- Job: the quarter-wave radiator of a palm-sized quadcopter's 2.4 GHz receiver, which must work at 40 m.
- Datum: centre of its solder hole on the circuit board's top face; x forward, y left, z up.
- Board: 0.8 mm thick, plated hole 0.8 mm.
- Insulation: soft silicone sleeving, 0.5 mm bore and 1.3 mm outside, is stretched on from the board's top face and covers the free end.
- Camera socket: centred at x 3.3, y -4.4, 3.2 mm long in x, 5.5 mm in y, 4.2 mm high. Its plug enters from above.
- Four motor plugs in their sockets: 4.3 x 3.2 mm in plan, turned 45 degrees, tops at z 5.8, centred at x -2.5 and -15.9, y 4.6 and -13.4.
- Room: below z 20, and never over the propellers, which are 31 mm circles centred at x 13.8 and -32.2, y 18.6 and -27.4.
- Loads: rotor wash, and knocks in crashes.
- Needed: 100,000 a year.

A quarter wave at 2.44 GHz is 300 / (4 x 2.44) = 30.7 mm. The wire has about 31.4 mm above the board; its tuning in the sleeve is to be tested.

Upright, that length would break the 20 mm ceiling, so the wire is bent twice. The first bend starts just above the board and leans it rearward, away from the camera plug. A second bend lays it nearly level about 11 mm up, its sleeve some 4 mm higher than the tops of the rear motor plugs. It runs back between the propeller circles. The bend radii are 2 mm and 8 mm.

I use copper because it solders readily and can be bent back by hand after a knock; spring steel would hold its shape better but conducts and solders worse. At 0.6 mm diameter it leaves 0.1 mm all round for solder in the hole, and stretches the 0.5 mm sleeving enough to hold it. The foot starts 1.8 mm below the top face, so 1 mm stands out under the board for the joint. The wire is cut, bent and tinned.

The part in FreeCAD (millimetres):

```python
"""Antenna wire."""

import math

import FreeCAD as App
import Part
from FreeCAD import Vector

ANTENNA_D = 0.6
ANTENNA_BENDS = (2, 8)
ANTENNA_PATH = [(0, 0, -1.8), (0, 0, 1.1), (-13.2, 1.3, 11.3), (-27.8, -3, 10.9)]  # from its hole in the board's top face
ANTENNA_TIP = 1.2


def antenna_line(short=0.0):
    foot, knee, bend, tip = [Vector(*p) for p in ANTENNA_PATH]
    tip = tip - (tip - bend).normalize() * short
    edges = []
    start = foot
    for before, corner, after, radius in zip((foot, knee), (knee, bend), (bend, tip), ANTENNA_BENDS):
        u = (corner - before).normalize()
        v = (after - corner).normalize()
        half = u.getAngle(v) / 2
        setback = radius * math.tan(half)
        arc_start = corner - u * setback
        arc_end = corner + v * setback
        arc_mid = corner + (v - u).normalize() * (radius / math.cos(half) - radius)
        edges.append(Part.LineSegment(start, arc_start).toShape())
        edges.append(Part.Arc(arc_start, arc_mid, arc_end).toShape())
        start = arc_end
    edges.append(Part.LineSegment(start, tip).toShape())
    return Part.Wire(edges)


path = antenna_line(short=ANTENNA_TIP)
profile = Part.Wire(Part.makeCircle(ANTENNA_D / 2, Vector(*ANTENNA_PATH[0]), Vector(0, 0, 1)))
wire = path.makePipeShell([profile], True, False)

result = wire
Part.show(result)
```
